Please give the mower's wheels a finished face. The trim is for looks only, but it must survive sun, hosing and brushes with hedges, and one design must fit both wheel sizes.

Datum: the flat outer web of the rim. A hub boss rises from it in the middle, 34 mm across at the web, narrowing to 32 at its top, 5.7 mm up. The smaller rim's wall stands at a radius of 79.8 mm, and its edge is 5 mm above the web. Six M4 button-head screws on a 130 mm circle, 60° apart, hold the rim to the drive. Their heads are 7.6 mm across and 2.2 high, and may clamp the trim too. Nothing should stand proud of the rim's edge. 12,000 a year.

The six rim screws are already there, so the trim needs no fastening of its own. It is a six-pointed star with a 4.5 mm hole near each tip. At 2.5 mm thick, with the 2.2 mm heads on top, it ends 4.7 mm above the web, just below the rim's edge.

The tips reach about 75 mm from the centre, which clears the smaller rim's wall by about 5 mm. The same star then fits the larger wheel.

A raised ring surrounds the hub boss. Its hole is 36.4 mm across at the web, so the boss centres nothing and the screws alone place the trim. The ring rises 4.5 mm.

ASA keeps its colour in the sun. The star's edges lean 20° and all features face one way, so a simple injection mould makes it.

The part in CadQuery (millimetres):

```python
"""Wheel trim, outer face up (+z). The rim's outer web, on which it lies, is at z = 36."""

import math
import cadquery as cq


def polar(radius, degrees):
    return radius * math.cos(math.radians(degrees)), radius * math.sin(math.radians(degrees))


def slope(length, degrees):
    return abs(length) * math.tan(math.radians(degrees))


WEB_Z = 33

corners = [polar(r, turn + step) for turn in range(0, 360, 60) for r, step in ((75, -7), (75, 7), (34, 30))]
star = (
    cq.Sketch()
    .polygon(corners + corners[:1])
    .vertices()
    .filter(lambda v: v.Center().Length < 35)
    .fillet(9)
    .reset()
    .vertices()
    .filter(lambda v: v.Center().Length > 74.9)
    .fillet(4)
    .reset()
)
trim = cq.Workplane("XY", origin=(0, 0, WEB_Z + 3)).placeSketch(star).extrude(2.5, taper=20)

hub = (
    cq.Workplane("XZ")
    .polyline([(18.2, WEB_Z + 3), (24, WEB_Z + 3), (24, WEB_Z + 5.5), (20.4, WEB_Z + 7.5), (18.2, WEB_Z + 7.5)])
    .close()
    .revolve(360, (0, 0), (0, 1))
)
bore = cq.Workplane(obj=cq.Solid.makeCone(36.4 / 2, 36.4 / 2 + slope(6, 1), 6, cq.Vector(0, 0, WEB_Z + 3)))
wheel_screws = (
    cq.Workplane("XY", origin=(0, 0, WEB_Z))
    .polarArray(65, 0, 360, 6)
    .circle(4.5 / 2)
    .extrude(9)
)

result = trim.union(hub).cut(bore).cut(wheel_screws)
```
